Design the visible head for the M6 rods that clamp our lamp's legs. The rod enters it by 8 mm and is locked in place with adhesive.

Datum is its underside, which presses on a stack of disc springs 18 mm across with a 6.2 mm hole. It sits in a round 21 mm seat in a sloping wooden edge, so the wood's rim stands between 1 and 5 mm above the datum, depending on the side. The owner must be able to tighten it to 1.2 Nm and undo it later. From the front we want a clean face with no slot or socket. Tension reaches 740 N. Indoor use. Six per lamp makes 60,000 a year.

At 60,000 a year a short solid round is best cold headed from wire, so the material is C10C and the headed blank has no undercuts. It is 20 mm across, which covers the springs and leaves 0.5 mm all round in the seat, and 15 mm tall, so at least 10 mm stands clear of the wood.

The front stays plain, with a 1.5 mm rounded edge. To turn the cap, a hook spanner's pin goes into a hole in the side, 3 mm wide and 4 mm deep. The hole is centred 10.5 mm up, so its lower edge is 4 mm above the highest wood. At 10 mm radius, 1.2 Nm puts 120 N on the pin.

The M6 thread is 9.5 mm deep for the rod's 8 mm. The 5 mm tap drill stops at 11.5 mm, which leaves 3.5 mm of solid face.

CAD program (CadQuery, mm):

```python
"""Bolt cap."""

import cadquery as cq

CAP_D, CAP_H, CAP_EDGE = 20, 12, 1.5
CAP_SINK = 3
CAP_THREAD = 9.5
CAP_DRILL_DEPTH = 11.5
KEY_D, KEY_DEPTH, KEY_Z = 3, 4, 10.5  # a hole in the cap's side takes a hook spanner's pin
BOLT_D = 6
TAP_DRILL = 5

cap = (
    cq.Workplane("XY")
    .circle(CAP_D / 2)
    .extrude(CAP_SINK + CAP_H)
    .faces(">Z")
    .edges()
    .fillet(CAP_EDGE)
)

bolt_hole = cq.Workplane("XY").circle(BOLT_D / 2).extrude(CAP_THREAD)
tap_hole = cq.Workplane("XY").circle(TAP_DRILL / 2).extrude(CAP_DRILL_DEPTH)
key_hole = (
    cq.Workplane("YZ", origin=(CAP_D / 2, 0, KEY_Z))
    .circle(KEY_D / 2)
    .extrude(-KEY_DEPTH)
)

result = cap.cut(bolt_hole).cut(tap_hole).cut(key_hole)
```
